The housing of a filter regulator, 60,000 a year and for a product under 1 kg, sends 20 bar air at 5 to 50 °C into a bowl below and back through a filter and valve. From its underside, coaxial G3/8 ports lie at 46 mm, 62 mm between faces, each with a 54 mm flange gripped from behind; the outlet side takes a 28 x 2.5 mm O-ring in its face and connector screws in clip-in rails 21.5 mm above and below, the front a 10 mm gauge plug, M3 screws 41 mm apart and a snap-on cover, the rear G1/8. On its axis come four bowl lugs (57.4 mm across, from 4 mm up, 45° turn, 3.6 kN, latched), a 48 mm bowl seal at 17 mm, an M24x1.5 filter holder at 21 mm, a 12 mm poppet seat at 34 mm, its 5.5 mm stem, a 51 mm diaphragm at 72 mm sensing the outlet, and an M56x1.5 bonnet.

Two ports only 62 mm apart have to serve a bowl, a valve and a diaphragm on one axis, so the passages are cored into a single die casting. At 60,000 a year the tool pays. Aluminium A380 keeps the weight down; zinc would be 2.4 times as heavy.

Pockets cored from front and rear stop at a 2 mm web. They leave walls round the bores instead of a thick block, which would shrink and turn porous. The inlet ends about 3 mm short of the central throat and turns down a duct to the bowl, while the outlet opens into the throat. A 2 mm hole in an 8 mm boss carries outlet pressure up to the diaphragm.

The bowl's lugs turn onto ledges 4 mm thick, each taking 3,600 / 4 = 900 N. The valve seat is a lip about 1 mm wide, narrow enough to press into the poppet's rubber. Port faces and seat carry 0.5 mm for machining.

The model, in FreeCAD:

```python
"""Body."""

import math

import FreeCAD as App
import Part
from FreeCAD import Vector

DIE_DRAFT = 2
STOCK = 0.5
G38 = 16.66
G38_DRILL = 15.25
G18 = 9.73
G18_DRILL = 8.8
WIDTH, BLOCK_W, BASE_H, BODY_H, COLLAR_R = 62, 52, 14.5, 86, 30.8
FACE, SIDE = WIDTH / 2, BLOCK_W / 2
PORT_Z, PORT_GRIP, PORT_THREAD, PORT_DRILLED, PORT_CSK = 46, 12.8, 15.6, 18, 18
PAD_W, PAD_H, FLANGE_W, FLANGE_H, FLANGE_T = 48, 38, 54, 28, 2
KEY_Y, KEY_W, KEY_H = 16.5, 5.5, 2.2
LEDGE_W, LEDGE_TOP, GROOVE_OFF, GROOVE_H, CATCH_W, CATCH_H = 39, 78, 21.5, 5, 3.5, 7
CATCH_OFF = GROOVE_OFF - (CATCH_H - GROOVE_H) / 2
FACE_SEAL_R, FACE_SEAL_W, FACE_SEAL_DEPTH = 14.2, 3.4, 2  # the ring is stretched on
POCKET_W, POCKET_Z0, POCKET_Z1, WEB, DUCT_W = 48, 16.5, 81, 2, 19
BOSS_Y = 26.5
BOSS_THREAD = 11
BOSS_DRILLED = 13.5
SOCKET_R, SOCKET_H, NOTCH_W, NOTCH_KEY, TRACK_R, TRACK_Z, TRACK_H = 26.3, 12.8, 22.5, 2.6, 29, 4, 7
SEAL_BORE, SEAL_BORE_TOP, SEAL_LEAD, CEILING_Z = 48, 21, 3.7, 24
HUB_Z = SEAL_BORE_TOP
HOLDER_D = 24
HOLDER_DRILL = 22.5
HUB_THREAD = 10.5
HUB_DRILLED = 12.8
SEAT_Z, SEAT_D, THROAT_TOP, GUIDE_Z, GUIDE_D, STROKE = 34, 12, 57, 58.5, 5.5, 3
CHAMBER_R, CHAMBER_Z, CLAMP_Z, ASPIRATOR_X, ASPIRATOR_D, ASPIRATOR_BOSS = 21, 65, 72, 11, 2, 8
BONNET_D = 56
CLAMP_BORE = 51
RELIEF_Z = 75
RELIEF_W = 3
RELIEF_D = 56.4
GAUGE_BORE = 10
GAUGE_REAMED = 10
GAUGE_DRILLED = 11
GAUGE_LEAD = 1.2
EAR_X = 20.5
EAR_TAPPED = 7.5
EAR_DRILLED = 9.5
RIM_GAP = 1.6
HUB_GAP = 1.2
DISC_T = 3
DIAPHRAGM_Z = CLAMP_Z + RIM_GAP - HUB_GAP / 2
DISC_Z = DIAPHRAGM_Z - HUB_GAP / 2 - DISC_T
GUARD_R = 30.8
GUARD_WALL = 2.5
SLIDE_T = 1.4
TONGUE_X, TONGUE_R, TONGUE_W, TONGUE_H = 16.2, 29.3, 4, 2.5


def lean(length, angle):
    return length * math.tan(math.radians(angle))


def plane(origin, x_dir=(1, 0, 0), normal=(0, 0, 1)):
    """The placement of a plane's own frame."""
    x, z = Vector(*x_dir), Vector(*normal)
    return App.Placement(Vector(*origin), App.Rotation(x, z.cross(x), z, "ZXY"))


def aimed(shape, point, direction):
    """Moves a shape from the origin to a point, with its z axis along a direction."""
    shape.Placement = App.Placement(Vector(*point), App.Rotation(Vector(0, 0, 1), Vector(*direction)))
    return shape


def prism(points, along):
    """A polygon extruded along a vector."""
    corners = [Vector(*p) for p in points]
    return Part.Face(Part.makePolygon(corners + corners[:1])).extrude(Vector(*along))


def turned(*points):
    """An outline of (radius, height) revolved about z; a third number rounds that corner."""
    places = [Vector(p[0], 0, p[1]) for p in points]
    corners = []
    for i, (point, place) in enumerate(zip(points, places)):
        if len(point) == 2:
            corners.append((place,))
            continue
        radius = point[2]
        back = (places[i - 1] - place).normalize()
        on = (places[(i + 1) % len(places)] - place).normalize()
        half = back.getAngle(on) / 2
        reach = radius / math.tan(half)
        middle = (back + on).normalize() * (radius / math.sin(half) - radius)
        corners.append((place + back * reach, place + middle, place + on * reach))
    edges = []
    for corner, following in zip(corners, corners[1:] + corners[:1]):
        if len(corner) == 3:
            edges.append(Part.Arc(*corner).toShape())
        edges.append(Part.makeLine(corner[-1], following[0]))
    return Part.Face(Part.Wire(edges)).revolve(Vector(0, 0, 0), Vector(0, 0, 1), 360)


def ring(bore, outside, height):
    return Part.makeCylinder(outside / 2, height).cut(Part.makeCylinder(bore / 2, height))


def tapped(d, drill, threaded, drilled):
    """A blind tapped hole, down from z = 0."""
    return turned((0, 0), (0, -drilled - 0.3 * drill), (drill / 2, -drilled), (drill / 2, -threaded), (d / 2, -threaded), (d / 2, 0))


def frustum(low, high, height):
    """A block from one rectangle (x0, y0, x1, y1) at z = 0 to another at the given height."""
    block = Part.makeWedge(low[0], 0, -low[3], -high[3], high[0], low[2], height, -low[1], -high[1], high[2])
    block.Placement = App.Placement(Vector(0, 0, 0), App.Rotation(Vector(1, 0, 0), 90))
    return block


def tapered(frame, centre, width, height, depth, draft):
    """A drafted rectangular pad that stands on a plane."""
    x, y = centre
    w, h, slope = width / 2, height / 2, lean(depth, draft)
    pad = frustum((x - w, y - h, x + w, y + h), (x - w + slope, y - h + slope, x + w - slope, y + h - slope), depth)
    pad.Placement = frame * pad.Placement
    return pad


def coupling_side():
    """Port pad, ledges and gussets of the outlet side, as cast; drawn about the port."""
    proud, base = FACE + STOCK - SIDE, BASE_H - PORT_Z
    level = plane((0, 0, 0))
    pad = tapered(level, (0, 0), PAD_W, PAD_H, proud, DIE_DRAFT)
    # The flange's corners are chamfered by 2 mm, with a square that stands on its corner
    diagonal = App.Placement(Vector(0, 0, 0), App.Rotation(Vector(0, 0, 1), 45))
    across = math.sqrt(2) * ((FLANGE_W + FLANGE_H + 3) / 2 - 2)
    flange = tapered(level, (0, 0), FLANGE_W, FLANGE_H + 3, proud, DIE_DRAFT)
    flange = flange.common(tapered(diagonal, (0, 0), across, across, proud, DIE_DRAFT))
    side = pad.fuse(flange).removeSplitter()
    side = side.cut([tapered(level, (way * KEY_Y, way * PAD_H / 2), KEY_W, 2 * KEY_H, proud, -DIE_DRAFT) for way in (1, -1)])
    added = []
    for width, out, back, way in ((PAD_W, proud, base - 1, -1), (LEDGE_W, proud, LEDGE_TOP - PORT_Z, 1), (PAD_W, 2.5, LEDGE_TOP - PORT_Z, 1)):
        ends = []
        for height in (0, out):
            slope, ridge = way * (GROOVE_OFF + GROOVE_H / 2 + lean(height, 42)), back - way * lean(height, DIE_DRAFT)
            half = width / 2 - lean(height, DIE_DRAFT)
            ends.append((-half, min(slope, ridge), half, max(slope, ridge)))
        added.append(frustum(ends[0], ends[1], out))
    for x in (FLANGE_W / 2, -FLANGE_W / 2):
        added.append(prism([(x - 1, base, 0), (x - 1, base + 5, 0), (x - 1, base, 3)], (2, 0, 0)))
    return side.multiFuse(added).removeSplitter()


def pocket_outline():
    front = plane((0, -FACE, 0), (0, 0, 1), (0, 1, 0))
    outline = tapered(front, ((POCKET_Z0 + POCKET_Z1) / 2, 0), POCKET_Z1 - POCKET_Z0, POCKET_W, FACE - WEB / 2, 1.5)
    return outline.makeFillet(1.2, [e for e in outline.Edges if e.CenterOfMass.y > -FACE + 1])


def body_pockets():
    """The coring from front and rear, which leaves even walls round bores and passages."""
    pocket = pocket_outline().cut(Part.makeCone(9, 7.8, BOSS_Y + STOCK, Vector(0, 0, PORT_Z), Vector(0, -1, 0)))
    pockets = Part.makeCompound([pocket, pocket.mirror(Vector(0, 0, 0), Vector(0, 1, 0))])
    # Bosses for the gauge's screws and round the aspirator
    front = plane((0, -FACE, 0), (0, 0, 1), (0, 1, 0))
    for way in (1, -1):
        pockets = pockets.cut(tapered(front, (PORT_Z, way * (EAR_X + 1)), 6, 8, FACE, -1.5))
    pockets = pockets.cut(Part.makeCylinder(ASPIRATOR_BOSS / 2, CHAMBER_Z - PORT_Z, Vector(ASPIRATOR_X, 0, PORT_Z)))
    pockets = pockets.cut(turned(
        (0, BASE_H), (27, BASE_H), (27, CEILING_Z + 2.8, 2), (14.5, CEILING_Z + 3.7, 1.5), (14.5, SEAT_Z + 4, 2), (9.5, SEAT_Z + 5),
        (9.5, CHAMBER_Z - 3.6, 1.5), (24.5, CHAMBER_Z - 2.6, 2), (24.5, CLAMP_Z - 3.2), (28, CLAMP_Z - 3, 2),
        (30.3, CLAMP_Z + 1, 2), (30.3, BODY_H), (0, BODY_H)))
    pockets = pockets.cut(Part.makeCylinder(10.8, WIDTH, Vector(-WIDTH / 2, 0, PORT_Z), Vector(1, 0, 0)))
    wall = DUCT_W / 2 + 2.3
    outline = [(-wall, CEILING_Z), (wall, CEILING_Z), (wall - 0.6, PORT_Z + 1.5), (0, PORT_Z + 4), (0.6 - wall, PORT_Z + 1.5)]
    return pockets.cut(prism([(-7.5, y, z) for y, z in outline], (-SIDE, 0, 0)))


def port_cores():
    """The outlet runs into the throat; the inlet ends a wall short of it."""
    return [Part.makeCone(7.3, 6.5, FACE + STOCK - end, Vector(way * (FACE + STOCK), 0, PORT_Z), Vector(-way, 0, 0))
            for way, end in ((1, 2.5), (-1, 8.5))]


def gauge_cores():
    """From both gauge ports into the throat."""
    return [Part.makeCone(4.1, 3.4, BOSS_Y + STOCK - 4, Vector(0, way * (BOSS_Y + STOCK), PORT_Z), Vector(0, -way, 0))
            for way in (1, -1)]


def inlet_duct():
    """From the end of port 1 down into the bowl."""
    low, rise = CEILING_Z - 1, PORT_Z - CEILING_Z
    duct = turned((14.7, low), (23.2, low), (23.2 - lean(rise, 1.5), low + rise, 1), (14.7 + lean(rise, 1.5), low + rise, 1))
    duct = duct.common(tapered(plane((0, 0, low)), (-SIDE / 2, 0), SIDE, DUCT_W, rise, 1.5))
    port = Part.makeCylinder(10.3, 10)
    port.Placement = App.Placement(Vector(PORT_GRIP - FACE, 0, PORT_Z), App.Rotation(Vector(0, 1, 0), -88.5))
    return duct.cut(port)


def tongue(play=0):
    """The latch's tongue, or with play the pocket that takes it."""
    inner, outer, root, tip = TONGUE_R - play, GUARD_R + SLIDE_T - 0.1 + play, -GUARD_WALL, TONGUE_H + 2 * play
    slope = lean(tip - root, DIE_DRAFT)
    part = turned((inner, root), (outer, root), (outer - slope, tip), (inner + slope, tip))
    return part.common(tapered(plane((0, 0, root)), (TONGUE_X, -GUARD_R), TONGUE_W + 2 * play, GUARD_R, tip - root, DIE_DRAFT))


def make_body_casting():
    top = BODY_H + STOCK
    base = Part.makeBox(WIDTH + 2 * STOCK, WIDTH, BASE_H + STOCK, Vector(-FACE - STOCK, -FACE, -STOCK))
    base = base.makeFillet(1.2, [e for e in base.Edges if e.BoundBox.ZLength > 1])
    block = Part.makeBox(BLOCK_W, WIDTH, top, Vector(-SIDE, -FACE, 0))
    collar = Part.makeCylinder(COLLAR_R, top - LEDGE_TOP + 1, Vector(0, 0, LEDGE_TOP - 1))
    side = coupling_side()
    sides = Part.makeCompound([side, side.mirror(Vector(0, 0, -SIDE), Vector(0, 0, 1))])
    sides.Placement = plane((SIDE, 0, PORT_Z), (0, 1, 0), (1, 0, 0))
    body = base.multiFuse([block, collar, sides]).removeSplitter()
    # Bevels behind the pads' flanges, where a module connector grips
    bevel = [(SIDE, PAD_W / 2), (FACE - FLANGE_T, FLANGE_W / 2), (FACE - FLANGE_T, FACE), (SIDE - 0.3, FACE)]
    reach = FLANGE_H / 2 + 2
    body = body.cut([prism([(i * x, j * y, PORT_Z - reach) for x, y in bevel], (0, 0, 2 * reach)) for i in (1, -1) for j in (1, -1)])
    body = body.cut(body_pockets())
    body = body.cut(port_cores())
    body = body.cut(gauge_cores())
    for way in (1, -1):
        inward = plane((way * SIDE, 0, PORT_Z), (0, 1, 0), (-way, 0, 0))
        body = body.cut([tapered(inward, (i * (PAD_W + CATCH_W + 0.2) / 2, j * CATCH_OFF), CATCH_W, CATCH_H, 3, 3)
                         for i in (1, -1) for j in (1, -1)])
        body = body.cut(tapered(plane((way * (FACE + STOCK), 0, BASE_H / 2), (0, 1, 0), (-way, 0, 0)), (0, 0), 8.5, 8.5, STOCK + 0.4, 10))
    # Bowl socket with the seal's lead-in, valve chamber, seat lip, throat and the lead-in for the stem's ring
    cored = SEAL_BORE / 2 - 0.3
    body = body.cut(turned(
        (0, -STOCK), (SOCKET_R + 0.4, -STOCK), (SOCKET_R - 0.1, SOCKET_H), (cored + lean(SEAL_LEAD, 15), SOCKET_H),
        (cored, SOCKET_H + SEAL_LEAD), (23.3, CEILING_Z), (14.7, CEILING_Z),
        (14.4, HUB_Z - STOCK), (10.95, HUB_Z - STOCK), (10.3, SEAT_Z + 1.5, 0.8), (8, SEAT_Z + 1.5), (6.7, SEAT_Z - STOCK),
        (SEAT_D / 2, SEAT_Z - STOCK), (5.3, THROAT_TOP), (3.4, THROAT_TOP), (2.5, GUIDE_Z), (0, GUIDE_Z)))
    body = body.cut(inlet_duct())
    # Diaphragm chamber, with ribs that stop the plate right under the main spring
    body = body.cut(turned(
        (0, GUIDE_Z), (2, GUIDE_Z), (2.4, DISC_Z - STROKE), (6, DISC_Z - STROKE), (6.5, CHAMBER_Z), (CHAMBER_R - 0.4, CHAMBER_Z, 1),
        (CHAMBER_R, CLAMP_Z + STOCK), (25, CLAMP_Z + STOCK), (25.2, RELIEF_Z + STOCK), (26.5, RELIEF_Z + STOCK), (26.95, top), (0, top)))
    ribs = []
    for i in range(6):
        frame = App.Placement(Vector(0, 0, CHAMBER_Z), App.Rotation(Vector(0, 0, 1), 30 + 60 * i))
        ribs.append(tapered(frame, (10, 0), 11, 2.8, DISC_Z - STROKE - CHAMBER_Z, 10))
    body = body.multiFuse(ribs).removeSplitter()
    # Bayonet entries, of which only the rear one takes the wide lug; latch pocket and corner coring
    mouth = turned((0, -STOCK), (TRACK_R + 0.2, -STOCK), (TRACK_R - 0.1, TRACK_Z + 1), (0, TRACK_Z + 1))
    mouth = mouth.rotated(Vector(0, 0, 0), Vector(0, 0, 1), 45)  # keeps the seam out of the entries
    entries = [tapered(plane((0, 0, -STOCK)), centre, width, height, TRACK_Z + 2, DIE_DRAFT)
               for centre, width, height in (((0, 0), NOTCH_W + 0.2, WIDTH), ((0, 0), WIDTH, NOTCH_W + 0.2), ((NOTCH_KEY, FACE), NOTCH_W + 0.2, FACE))]
    body = body.cut(mouth.common(entries[0].multiFuse(entries[1:])))
    body = body.cut(tongue(0.25))
    corners = [(x, y) for x in (-25, 25) for y in (-25, 25)]
    body = body.cut([Part.makeCone(3.5, 2.8, 12.5, Vector(x, y, -STOCK)) for x, y in corners])
    beside = [(x, y, -2 * STOCK) for x in (-27.25, 27.25) for y in (-17.5, 17.5)]
    beside += [(x, y, -STOCK) for x, y in ((-17.5, -27.25), (-17.5, 27.25), (17.5, 27.25), (18, -27))]
    return body.cut([Part.makeCone(2, 1.4, 12.5, Vector(*place)) for place in beside])


body = make_body_casting()
body = body.common(Part.makeBox(WIDTH, WIDTH + 2, BODY_H, Vector(-FACE, -FACE - 1, 0)))
# M56x1.5 for the bonnet (tightened to 25 Nm), its relief and the diaphragm ledge
body = body.cut(turned(
    (0, CLAMP_Z), (CLAMP_BORE / 2, CLAMP_Z), (CLAMP_BORE / 2, RELIEF_Z), (RELIEF_D / 2, RELIEF_Z), (RELIEF_D / 2, RELIEF_Z + RELIEF_W),
    (BONNET_D / 2, RELIEF_Z + RELIEF_W), (BONNET_D / 2, BODY_H), (0, BODY_H)))
# Bayonet track, seal bore, M24x1.5 for the holder, seat face and stem guide
body = body.cut(Part.makeCylinder(TRACK_R, TRACK_H, Vector(0, 0, TRACK_Z)))
body = body.cut(turned(
    (0, SOCKET_H), (SEAL_BORE / 2, SOCKET_H), (SEAL_BORE / 2, SEAL_BORE_TOP),
    (HOLDER_D / 2, HUB_Z), (HOLDER_D / 2, HUB_Z + HUB_THREAD), (HOLDER_DRILL / 2, HUB_Z + HUB_THREAD),
    (HOLDER_DRILL / 2, HUB_Z + HUB_DRILLED), (9, HUB_Z + HUB_DRILLED), (9, SEAT_Z), (GUIDE_D / 2, SEAT_Z), (GUIDE_D / 2, CLAMP_Z), (0, CLAMP_Z)))
body = body.cut(Part.makeCylinder(ASPIRATOR_D / 2, CLAMP_Z - PORT_Z, Vector(ASPIRATOR_X, 0, PORT_Z)))
for way in (1, -1):
    port = turned((0, 0), (PORT_CSK / 2, 0), (G38 / 2, (PORT_CSK - G38) / 2), (G38 / 2, PORT_THREAD), (G38_DRILL / 2, PORT_THREAD),
                  (G38_DRILL / 2, PORT_DRILLED), (0, PORT_DRILLED))
    body = body.cut(aimed(port, (way * FACE, 0, PORT_Z), (-way, 0, 0)))
face_seal = ring(2 * FACE_SEAL_R, 2 * (FACE_SEAL_R + FACE_SEAL_W), FACE_SEAL_DEPTH)
body = body.cut(aimed(face_seal, (FACE, 0, PORT_Z), (-1, 0, 0)))
# Gauge ports: a reamed socket in front, with two M3 beside it, and G1/8 at the rear
r = GAUGE_BORE / 2
socket = turned((0, -1), (9, -1), (9, 0), (r + lean(GAUGE_LEAD, 30), 0), (r, GAUGE_LEAD), (r, GAUGE_REAMED), (r - 0.1, GAUGE_REAMED),
                (r - 0.1, GAUGE_DRILLED), (0, GAUGE_DRILLED))
body = body.cut(aimed(socket, (0, -BOSS_Y, PORT_Z), (0, 1, 0)))
for x in (-EAR_X, EAR_X):
    body = body.cut(aimed(tapped(3, 2.5, EAR_TAPPED, EAR_DRILLED), (x, -FACE, PORT_Z), (0, -1, 0)))
rear = turned((0, -1), (9, -1), (9, 0), (G18 / 2, 0), (G18 / 2, BOSS_THREAD), (G18_DRILL / 2, BOSS_THREAD), (G18_DRILL / 2, BOSS_DRILLED),
              (0, BOSS_DRILLED))
body = body.cut(aimed(rear, (0, BOSS_Y, PORT_Z), (0, -1, 0)))

result = body.removeSplitter()
Part.show(result)
```
